Three of these cross the top of a machine hood and carry its flat sheet roof. All three are to be alike, and the front one also carries a lamp.

Measure from the inner face of the left skin. Two 40 mm square tubes run front to back under the bearers, centred at 50 and 2116, and the bearers are welded to them. The roof's underside lies 40 above those tubes. From 2138 on, the right-hand skin curves downward. Roof screws, M5, come from above at 70, 1060 and 2050; the middle bearer needs only the outer two. The lamp hangs below from M5 screws at 625 and 1695 and weighs about 1 kg.

The roof weighs 49 kg, and the middle bearer takes about five eighths of it, 31 kg, since the sheet runs on over all three. Nobody stands on it. The frame is powder coated after welding. 600 a year.

The gap between side tubes and roof is 40 mm, so a 40 x 40 x 3 mm square tube in S235 fills it exactly and welds to the frame. It is sawn to 2138 mm, from the left skin to where the right one starts to curve.

The span is 2066 mm. With 31 kg of roof and 7 kg of its own, the middle bearer sags 5 x 370 x 2066³ / (384 x 205 000 x 96 000) = 2.2 mm, which a roof can bear.

The screws thread straight into the wall: 3 mm gives M5 a little over half a diameter, enough for a roof sheet and a light lamp, but they must not be overtightened. The threads are plugged while the frame is coated. Three threads face up and two face down. Every bearer gets all five, so that any of them fits any place.

CAD program (FreeCAD, mm):

```python
"""Roof bearer, top up. x = 0 lies 1110 from the inner face of the left skin; y = 0 and z = 0 are the tube's middle."""

import FreeCAD as App
import Part
from FreeCAD import Vector

NZ = Vector(0, 0, -1)


def pair(half, centre=0):
    return (centre - half, centre + half)


def row(count, step, centre=0):
    return [centre + step * (k - (count - 1) / 2) for k in range(count)]


MIDDLE = 50  # x of the lamp's centre
HOOD_X = (-1112, 1088)
SKIN = 2
ROOF_R = 60
TUBE = 40
TUBE_WALL = 3
LINING_X = (HOOD_X[0] + SKIN, HOOD_X[1] - SKIN)
ROOF_SCREWS = row(3, 990, -50)
LAMP_HOLES = pair(535, MIDDLE)


def rounded_bar(w, h, r, length):
    size = length[1] - length[0]
    bar = Part.makeBox(size, w, h, Vector(length[0], -w / 2, -h / 2))
    return bar.makeFillet(r, [e for e in bar.Edges if e.BoundBox.XLength > size / 2])


def box_tube(w, h, wall, length):
    outer = rounded_bar(w, h, 1.5 * wall, length)
    inner = rounded_bar(w - 2 * wall, h - 2 * wall, 0.5 * wall, length)
    return outer.cut(inner)


def drilled_tube(length, places, way, d=5, depth=TUBE_WALL, width=TUBE):
    tube = box_tube(width, TUBE, TUBE_WALL, length)
    return tube.cut([Part.makeCylinder(d / 2, depth, p, way) for p in places])


places = [Vector(x, 0, TUBE / 2) for x in ROOF_SCREWS]
places += [Vector(x, 0, TUBE_WALL - TUBE / 2) for x in LAMP_HOLES]

result = drilled_tube((LINING_X[0], HOOD_X[1] - ROOF_R), places, NZ)
Part.show(result)
```
